Under the floor of a ball-shaped simulator cockpit we need a main beam from the front hoop to the rear one. Both hoops are 60 mm wide, with an inner radius of 852.3 mm about the ball's centre, and the beam is welded to them. The floor's underside lies 536 mm below that centre and is held by M6 screws on the middle line at 590 and 300 mm behind it and at 110, 350 and 600 mm ahead. Side beams 60 mm wide and 40 mm high are welded to its flanks at the middle and at 140 and 480 mm behind. Through them the seat and a 120 kg rider bring up to 2 kN, centred 310 mm behind the middle and 85 mm below the ball's centre, in every direction as the ball turns. Production is 12 a year.

The load comes from all sides, so I want a closed section: 6061 box tube, 60 × 40 mm with 6 mm walls. It is as wide as the hoops and as high as the side beams, so their faces lie flush. For the side beams to be welded on soundly, the tube is a square-cornered extrusion, with outer corners of 1 mm radius at most. Corners rounded to 12 mm would leave only 16 mm of each flank flat, and the side beams' top and bottom walls would stand up to 12 mm off it.

Taken alone between the hoops, with no help from the side beams, it sees 2,000 × 353 × 972 / 1,325 = 518 N m. With a screw hole in the top wall that is about 48 MPa. When the ball is tipped so that the load pulls along the beam, its height of 471 mm above the beam's middle counts for more: 2,000 × 471 × 972 / 1,325 = 691 N m, or about 64 MPa. When the load pulls on a slant between these two directions, both moments add up, at worst to √(518² + 691²) = 864 N m. That is about 80 MPa, where a tube with corners rounded to 12 mm would see about 95 MPa. Sideways, bending and twist together come to about 64 MPa. Softened beside a weld, 6061 yields at about 105 MPa, so there is still room.

The hoops curve away under the floor, so both ends are sawn on a slant of about 41°. The beam is 1,325 mm long on top and 1,256 mm below, and both edges meet the hoop. The 6 mm wall also gives the five M6 floor threads a full diameter of depth, so no nuts are needed inside the tube.

The part in FreeCAD (millimetres):

```python
"""Keel. x points ahead, with x = 0 under the ball's centre; z = 0 is the beam's mid-height, 556 below that centre."""

import FreeCAD as App
import Part
from FreeCAD import Vector
from math import sqrt

BALL_R = 900
PANEL_T = 16
SHELL_IN = BALL_R - PANEL_T
FRAME_T = 6
BRACE_W = 70
BRACE_R = sqrt(SHELL_IN**2 - (BRACE_W / 2) ** 2)  # the ball's frame strips are rolled so that their edges touch the inside of its shell
BRACE_IN = BRACE_R - FRAME_T
HOOP_T = 25
HOOP_IN = BRACE_IN - HOOP_T
FLOOR_Z, FLOOR_T = -530, 6
BEAM_W = 60
BEAM_H = 40
BEAM_WALL = 6
BEAM_CORNER = 1  # a square-cornered extrusion, so that the side beams' top and bottom walls meet its flanks
BEAM_TOP = FLOOR_Z - FLOOR_T
KEEL_SCREWS = (-590, -300, 110, 350, 600)


def drill(piece, places, d, depth):
    """Holes in the piece, each from its place down along z."""
    return piece.cut([Part.makeCylinder(d / 2, depth, p, Vector(0, 0, -1)) for p in places])


def chord(radius):
    """Where the top and the underside of a floor beam meet a ring of that radius."""
    return [sqrt(radius**2 - z**2) for z in (BEAM_TOP, BEAM_TOP - BEAM_H)]


def rounded_bar(wide, high, start, end):
    """Solid bar along x with rounded long edges."""
    bar = Part.makeBox(end - start, wide, high, Vector(start, -wide / 2, -high / 2))
    return bar.makeFillet(BEAM_CORNER, [e for e in bar.Edges if e.Length > max(wide, high) + 1])


def tube(wide, high, wall, start, end):
    """Box tube along x."""
    return rounded_bar(wide, high, start, end).cut(
        rounded_bar(wide - 2 * wall, high - 2 * wall, start, end)
    )


radius = HOOP_IN
taps = KEEL_SCREWS

top, low = chord(radius)
beam = tube(BEAM_W, BEAM_H, BEAM_WALL, -radius, radius)

# the sloping ends run through (top, BEAM_H / 2) and (low, -BEAM_H / 2), and on past the beam
over = (top - low) / 2
outline = Part.makePolygon([
    Vector(-top - over, -BEAM_W, BEAM_H),
    Vector(top + over, -BEAM_W, BEAM_H),
    Vector(low - over, -BEAM_W, -BEAM_H),
    Vector(-low + over, -BEAM_W, -BEAM_H),
    Vector(-top - over, -BEAM_W, BEAM_H),
])
beam = beam.common(Part.Face(outline).extrude(Vector(0, 2 * BEAM_W, 0)))
beam = drill(beam, [Vector(x, 0, BEAM_H / 2) for x in taps], 6, 2 * BEAM_WALL)

result = beam
Part.show(result)
```
